Two double-row angular contact bearings, 17 x 35 x 14 mm, share one hinge pin. I need the ring that goes between their inner rings.

The bearings stand 20 mm apart, face to face. A second ring, between their outer rings, sets that distance; its bore is 23.5 mm. The pin is 16.98 mm in diameter, with a 1.5 mm chamfer at 45 degrees on its leading end, and the inner rings are 22.8 mm across at their faces. The whole stack is clamped along the pin with up to 10 kN.

If the two rings differ in length, the clamping braces one bearing against the other, so they may differ by a few hundredths at most. The pin is pushed through last, blind, and must find its way. It's a sealed, dry place indoors. 180 a year.

Length is what matters here. Holding an absolute 20.00 mm on two separate batches is harder than making two rings alike, so this ring and the outer one are ground together as a pair, each within 0.01 mm, and stay together until they are fitted.

It is turned from C45 bar and blackened. The 17.5 mm bore leaves 0.26 mm all round the pin. The outside is 22 mm, inside the edge of the bearings' inner rings, with 0.75 mm to the outer ring's bore. That ring therefore keeps the spacer within about 0.75 mm of the middle while the pin goes in. This is some 0.5 mm more than the room round the pin, so the spacer's edge can stand in the pin's way by that much; the pin's 1.5 mm chamfer reaches under it and lifts the spacer into line.

The outer edges have 0.3 mm chamfers, so the end face measures π/4 x (21.4² - 17.5²) = 119 mm², and 10 kN gives 84 MPa, which C45 carries unhardened.

The part in build123d (millimetres):

```python
"""Inner spacer."""

from build123d import *

KNEE_BEARING_W = 14
KNEE_LIP = 3
CLIP_GROOVE = 1.6
CLIP_RIM = 3
CLIP_PLAY = 0.4
SPACER_D = 22
SPACER_BORE = 17.5
HUB_HALF = 33
ARM_FACE = 23
INNER_BEARING_Z = ARM_FACE - KNEE_LIP - KNEE_BEARING_W
OUTER_BEARING_Z = -HUB_HALF + CLIP_RIM + CLIP_GROOVE + CLIP_PLAY
INNER_SPACER_L = INNER_BEARING_Z - OUTER_BEARING_Z - KNEE_BEARING_W


def section(points):
    """Half section (radius, z) of a round piece."""
    with BuildSketch(Plane.XZ) as half:
        Polygon(*points, align=None)
    return half.sketch


def ring(outer, bore, z0, z1, edge=0.0):
    r, b = outer / 2, bore / 2
    if not edge:
        return [(b, z0), (r, z0), (r, z1), (b, z1)]
    return [(b, z0), (r - edge, z0), (r, z0 + edge), (r, z1 - edge), (r - edge, z1), (b, z1)]


points = ring(SPACER_D, SPACER_BORE, 0, INNER_SPACER_L, 0.3)

with BuildPart() as part:
    revolve(section(points), Axis.Z)

result = part.part
```
